- Carries the glass code disc of an optical encoder on a motor shaft, and passes the nut's clamping force to the rear bearing.
- Datum: rear face of the bearing's inner ring; z runs to the shaft's end.
- Inner ring 8.9 mm across; the bearing's shield begins at 9.4 mm and mustn't be touched.
- Shaft: 5.99 mm to z = 14.5, then M4 to 20.5. Washer and nut take 4 mm.
- A fixed deck with a 10 mm hole lies at z = 2 to 3.5.
- Code disc: 23 mm across, 0.76 mm thick, 9.3 mm bore, centred under a microscope and bonded.
- Light source ends at z = 7.7, 6.7 mm from the axis. Sensor face at z = 10; it bears 0.3 to 1.2 mm of air to the disc.
- Circuit board at z = 11.6 to 12.8, with a 10.2 mm hole.
- With the board fitted, the disc must be turned to its phase and held while the nut is tightened.
- 4500 rpm. 12,000 a year.

The disc has to run true, so its seat and the 6 mm bore are turned in one chucking. Free-cutting brass C360 makes that quick and clean.

The front end is 8.5 mm across: it bears on the inner ring and clears the shield and the deck. A 12 mm flange gives the glass its bonding face at z = 8.5. The disc's far side is then at 9.26, which leaves 0.74 mm to the sensor, the middle of its range. The flange stays 0.7 mm from the light source.

A 9 mm neck centres the disc loosely, with 0.15 mm all round for adjustment, and runs on through the board's hole. Behind the board, from z = 13, two flats 8 mm apart take a spanner, so the disc can be phased and held with the board live. The neck ends at 15.5, past the shaft's seat, so the nut clamps the hub, and the thread still stands out 1 mm beyond the nut.

CAD program (OpenSCAD, mm):

```openscad
// Disc hub.

$fn = 96;
eps = 0.01;

LEAD_IN = 0.3;
REAR_BEARING = [6, 15, 5, 8.9, 9.4];
REAR_BEARING_AT = 96.5;
HUB_AT = REAR_BEARING_AT + REAR_BEARING[2];
CODE_DISC_AT = 110;
HUB_D = 8.5;
HUB_BORE = 6;
HUB_FLANGE_D = 12;
HUB_FLANGE_T = 1.3;
HUB_END = 117;
HUB_NECK_D = 9;
HUB_FLATS = 8;
HUB_FLATS_L = 2.5;

bore = HUB_BORE / 2;
seat = CODE_DISC_AT - HUB_AT;
end = HUB_END - HUB_AT;

module hub() {
    difference() {
        rotate_extrude()
            polygon([
                [bore + LEAD_IN, 0],
                [HUB_D / 2, 0],
                [HUB_D / 2, seat - HUB_FLANGE_T],
                [HUB_FLANGE_D / 2, seat - HUB_FLANGE_T],
                [HUB_FLANGE_D / 2, seat],
                [HUB_NECK_D / 2, seat],
                [HUB_NECK_D / 2, end - LEAD_IN],
                [HUB_NECK_D / 2 - LEAD_IN, end],
                [bore, end],
                [bore, LEAD_IN]
            ]);

        // The neck stands through the board; a spanner on its flats phases the disc to the rotor's poles, and holds it while the nut is tightened
        for (a = [0, 180])
            rotate([0, 0, a])
                translate([HUB_FLATS / 2, -HUB_NECK_D / 2, end - HUB_FLATS_L])
                    cube([HUB_FLATS, HUB_NECK_D, HUB_FLATS_L + eps]);
    }
}

hub();
```
